In a micro servo's gear train this piece takes drive from one gear and passes it to the next, both on a pin 5.42 mm away. It turns freely on the output's 1.485 mm spindle. Zero is the top of the plastic seat it rests on, 3.5 mm across, which also centres it before the spindle arrives from above.

- Input: 13 teeth, module 0.15, shift +0.3, from −0.6 to 1.05 mm; below −0.6 lies a 9.09 mm wheel. Reduction 4.54:1.
- Output: 42 teeth, module 0.2, shift −0.5, from 1.1 to 2.7 mm. Reduction 3.5:1.
- The output gear's underside is at 3.05 mm, with a 0.15 mm fillet at the spindle. Any push on the servo's arm comes down through this face.

All teeth 20 degrees. 19 mN m at stall, 1,150 rpm, greased. 100,000 a year.

The reductions give a 59-tooth wheel and a 12-tooth pinion. The pinion stands directly on the wheel, where a hob would have no run-out, so both are metal-moulded as one piece in 42CrMo4. The bore is reamed to 1.5 mm and the gear is then hardened.

The wheel is 1.0 mm thick. If it sat on top of the seat, it would leave only 0.1 mm to the next wheel above. A 3.7 mm recess, 0.3 mm deep, lets it sink round the seat, and its underside still clears the wheel below by 0.3 mm. The recess floor is the thrust face.

The pinion is 2.25 mm long and ends 0.1 mm under the output gear, so a push on the arm passes straight through the hub. A shift of +0.5 keeps 0.31 mm of wall between tooth root and bore. The bore's upper countersink guides the spindle in and clears its fillet.

The part in build123d (millimetres):

```python
"""Second gear. z = 0 is the wheel's underside, 0.3 mm below the top of the seat when the gear rests on it.

SECOND_Z and OUTPUT_Z count from the sole of the servo's case, with the gear 0.05 mm clear of its seat.
"""

from collections import namedtuple
from math import acos, cos, pi, radians, sin, tan
from build123d import *

PLAY = 0.05  # between mouldings, and end float of each gear
EDGE = 0.1  # lead-in on small metal pieces
Mesh, Gear = namedtuple("Mesh", "module pinion wheel"), namedtuple("Gear", "teeth shift addendum")
MESH_2 = Mesh(0.15, Gear(13, 0.3, 1.0), Gear(59, -0.3, 1.2))
MESH_3 = Mesh(0.2, Gear(12, 0.5, 0.9), Gear(42, -0.5, 1.05))
PRESSURE_ANGLE = 20
ROOT_ROOM = 0.15  # in modules, under the other gear's tips
BACKLASH = 0.025  # all off the wheels' teeth, so that the pinions keep blunt tips


def tip_radius(mesh, gear):
    return mesh.module * (gear.teeth / 2 + gear.shift + gear.addendum)


SECOND_Z, SECOND_FACE = 19.35, 1.0
OUTPUT_Z = 22.65
SECOND_PINION = OUTPUT_Z - PLAY - SECOND_Z - SECOND_FACE
SPINDLE_BORE = 1.5
SPINDLE_ROOT_R = 0.15
BEARING_D = 3.5
RECESS_D, RECESS = BEARING_D + 4 * PLAY, 0.3  # for the plastic seat, in the gear's underside
UP = (Align.CENTER, Align.CENTER, Align.MIN)
DOWN = (Align.CENTER, Align.CENTER, Align.MAX)


def level(z):
    return Plane.XY.offset(z)


def gear_outline(mesh, gear):
    """Involute teeth: a pinion has a tooth on +x, a wheel a gap on -x."""
    module, (teeth, shift, _), angle = mesh.module, gear, radians(PRESSURE_ANGLE)
    mate, thinning, start = (mesh.wheel, 0, 0) if gear is mesh.pinion else (mesh.pinion, BACKLASH, 180 + 180 / teeth)
    base = module * teeth / 2 * cos(angle)
    root = module * (teeth / 2 + shift - mate.addendum - ROOT_ROOM)
    tip = tip_radius(mesh, gear)

    def flank(r, side):
        roll = acos(min(base / r, 1))
        half = (pi / 2 + 2 * shift * tan(angle) - thinning / module) / teeth + tan(angle) - angle - tan(roll) + roll
        return r * cos(half), side * r * sin(half)

    foot, sunk = max(base, root - module / 10), root - module / 2
    with BuildSketch() as tooth:
        with BuildLine():
            for side in (-1, 1):
                ThreePointArc(flank(foot, side), flank((foot + tip) / 2, side), flank(tip, side))
            ThreePointArc(flank(tip, -1), (tip, 0), flank(tip, 1))
            Polyline(flank(foot, -1), flank(sunk, -1), flank(sunk, 1), flank(foot, 1))
        make_face()
    with BuildSketch() as outline:
        Circle(root)
        with PolarLocations(0, teeth, start):
            add(tooth.sketch)
    return outline.sketch


def pinion(mesh, z, length):
    """Its upper tooth ends are chamfered, for the next wheel slides into mesh there."""
    r = tip_radius(mesh, mesh.pinion)
    with BuildPart() as teeth:
        with BuildSketch(level(z)):
            add(gear_outline(mesh, mesh.pinion))
        extrude(amount=length)
        with Locations((0, 0, z + length)):
            Cone(r - EDGE + length, r - EDGE, length, align=DOWN, mode=Mode.INTERSECT)
    return teeth.part


def compound_gear(driven, face, driving, length):
    """The wheel of one mesh with the pinion of the next on top."""
    with BuildPart() as gear:
        extrude(gear_outline(driven, driven.wheel), face)
        add(pinion(driving, face, length))
    return gear.part


stock = 0.0

with BuildPart() as gear:
    add(compound_gear(MESH_2, SECOND_FACE, MESH_3, SECOND_PINION))
    # The floor of this recess is its thrust face
    Cone(RECESS_D / 2 + PLAY, RECESS_D / 2, RECESS, align=UP, mode=Mode.SUBTRACT)
    # The spindle comes from above; the lead-in also clears its root
    with Locations((0, 0, SECOND_FACE + SECOND_PINION)):
        CounterSinkHole((SPINDLE_BORE - stock) / 2, SPINDLE_BORE / 2 + SPINDLE_ROOT_R, counter_sink_angle=90)

result = gear.part
```
